We need the piece that carries a small swinging wheel arm at the front of a workshop crane's base. The wheel is trodden down only to move the empty, folded crane.

Measure x forward from the front face of the base's cross tube and z up from the shop floor. The base plate's top is at z = 64; it ends at x = 35, where it is bent down with an outside radius of 18 mm, so its flat ends at x = 17. The arm hinges on an M12 bolt at x = 100, z = 74 and lies against the lug's inner face. Its wheel axle is 45 mm from the hinge, and the wheel's middle runs 31 mm inboard of the lug's. The axle's end, with a 24 mm washer, sticks out into the lug's plane.

The arm must stop at 48° ahead of plumb (up) and 12° behind plumb (down). Each wheel carries at most 0.9 kN. Everything gets wet and oily. 4,000 a year.

The lug has to hold a hinge out in front of the base and stop the arm at two angles. One flat plate can do both, so I laser-cut it from 8 mm S355, weld it to the base and coat it with the frame.

The plate stands on the base plate, butts against the cross tube and reaches down 20 mm in front of the bent edge. The hinge hole is 12.5 mm.

A notch open at the bottom lets the axle's end swing. Its two sides lie 12 mm off the arm's centreline at 48° and at 12° past plumb, so the 24 mm washer lands on them and no separate stops are needed. At both stops the notch runs in to 28 mm from the hinge, measured along the arm, which leaves 5 mm behind the washer.

As the arm passes plumb, the wheel's 0.9 kN acts 83 mm ahead of the end of the base plate's flat and 31 mm to the side of the lug. Even if only the 21 mm strip above the base plate resisted it, the bending stress would be 74.7 N·m / 588 mm³ = 127 MPa, and the shear from the twist 27.9 N·m / (0.26 × 21 × 8² mm³) = 80 MPa. Together that makes √(127² + 3 × 80²) = 188 MPa, about half the 355 MPa at which S355 yields.

The part in OpenSCAD (millimetres):

```openscad
/*
Wheel lug. The washer on the storage wheel's axle meets an edge of the notch at each end of the arm's swing.

Drawn flat: x runs forward, with the cross tube's front face at x = 165, and y is the height above the shop floor.
*/

$fn = 96;

CROSS_W = 140;
PLATE = 8;
HOLE_12 = 12.5;  // for bolts and pins
FLOOR = 64;
TRAY_FRONT = 200;
CROSS_X = 95;
STORE_AT = [265, 168, 74];
STORE_LUG_TOP = 85;
STORE_ARM = 45;
STORE_UP = 48;
STORE_PAST = 12;

function polar(length, angle) = length * [cos(angle), sin(angle)];

function unit(v) = v / norm(v);

// The points of a corner at p, between its neighbours a and b, rounded to radius r.
function rounded(a, p, b, r) =
    r == 0 ? [p] :
    let (
        u = unit(a - p),
        v = unit(b - p),
        half = acos(u * v) / 2,
        centre = p + unit(u + v) * r / sin(half),
        first = p + u * r / tan(half) - centre,
        start = atan2(first[1], first[0]),
        sweep = sign(cross(v, u)) * (180 - 2 * half),
        steps = ceil($fn * abs(sweep) / 360)
    )
    [for (i = [0 : steps]) centre + polar(r, start + sweep * i / steps)];

// A cut plate about z = 0, from corners [x, y, radius] and holes [x, y, diameter].
module plate(thickness, corners, holes = []) {
    n = len(corners);
    points = [for (c = corners) [c[0], c[1]]];

    linear_extrude(height = thickness, center = true)
        difference() {
            polygon([
                for (i = [0 : n - 1])
                    each rounded(points[(i + n - 1) % n], points[i], points[(i + 1) % n], corners[i][2])
            ]);
            for (h = holes)
                translate([h[0], h[1]])
                    circle(d = h[2]);
        }
}

WASHER_12 = 24;  // outer diameter

x = STORE_AT[0];
z = STORE_AT[2];
root = CROSS_X + CROSS_W / 2;
lip = TRAY_FRONT + 0.5;
washer = WASHER_12 / 2;

function beside(angle, along, off, radius = 4) =
    let (corner = [x, z] + polar(along, angle - 90) + polar(off, angle))
    [corner[0], corner[1], radius];

near = STORE_ARM - washer - 5;
far = STORE_ARM + 8;
corners = [
    [root, FLOOR, 0],
    [lip, FLOOR, 0],
    [lip, FLOOR - 20, 0],
    beside(-STORE_PAST, far, -washer),
    beside(-STORE_PAST, near, -washer),
    beside(STORE_UP, near, washer),
    beside(STORE_UP, far, washer),
    beside(STORE_UP, far, 2 * washer),
    [x + 12, z + 24, 25],
    [x - 35, STORE_LUG_TOP, 30],
    [root, STORE_LUG_TOP, 0]
];

plate(PLATE, corners, [[x, z, HOLE_12]]);
```
